The diesel's exhaust leaves upward through a flange with a 38 mm hole. Design the upright pipe that is welded on that flange. Heights are from the flange's top face.

The outlet must be 600 to 750 up, above the tank and the controls. A silencer casing, 56 inside, surrounds the pipe from 70 to 510 and is closed round it at both ends; the pipe has to let the sound into that space. At full power about 120 litres of hot gas pass each second, and the pipe may cost at most 8 kPa of back pressure. It stands free above the casing, in rain and vibration. Quantity: two a year.

A straight tube is enough. Stock S235 tube of 42 x 2 has a 38 mm bore, the same as the flange's hole, so there is no step in the flow. It is sawn to 638 mm.

At 120 l/s through 1,134 mm² the gas moves at about 106 m/s. Its dynamic pressure is then some 2.5 kPa, and wall friction adds about half as much again, so the pipe stays within 8 kPa.

To reach the silencer's space, eight 12 mm holes are drilled right across, which makes sixteen openings. They stand 50 apart, from 115 to 465 up, so 39 mm of plain tube is left at each end of the casing for the closing discs. Together they open about 1,800 mm², more than the bore, while the gas still has a straight way out. With a bare open top, rain gets in when the engine stands, and it runs straight down through the flange into the engine's manifold. So a bought hinged rain flap for 42 mm tube is clamped on the top: the gas lifts it, and it falls shut when the engine stops. The free tube above the casing has room for the clamp, and some 4 of the 8 kPa are left for the gas to hold the flap open.

The part in FreeCAD (millimetres):

```python
"""Exhaust pipe."""

import FreeCAD as App
import Part
from FreeCAD import Vector

EXHAUST_FROM = 1430
EXHAUST_TOP = 2080
EXHAUST_FLANGE_T = 10
GASKET_T = 2
EXHAUST_FOOT = EXHAUST_FROM + GASKET_T + EXHAUST_FLANGE_T
EXHAUST_D, EXHAUST_WALL = 42, 2
EXHAUST_LENGTH = EXHAUST_TOP - EXHAUST_FOOT  # a bought rain flap is clamped on its top
SILENCER_LENGTH = 440
SILENCER_UP = 70
SILENCER_HOLES, SILENCER_HOLE_D = range(SILENCER_UP + 45, SILENCER_UP + SILENCER_LENGTH, 50), 12
Y = Vector(0, 1, 0)

outer = Part.makeCylinder(EXHAUST_D / 2, EXHAUST_LENGTH)
inner = Part.makeCylinder(EXHAUST_D / 2 - EXHAUST_WALL, EXHAUST_LENGTH)
piece = outer.cut(inner)

for z in SILENCER_HOLES:
    hole = Part.makeCylinder(SILENCER_HOLE_D / 2, 2 * EXHAUST_D, Vector(0, -EXHAUST_D, z), Y)
    piece = piece.cut(hole)

result = piece
Part.show(result)
```
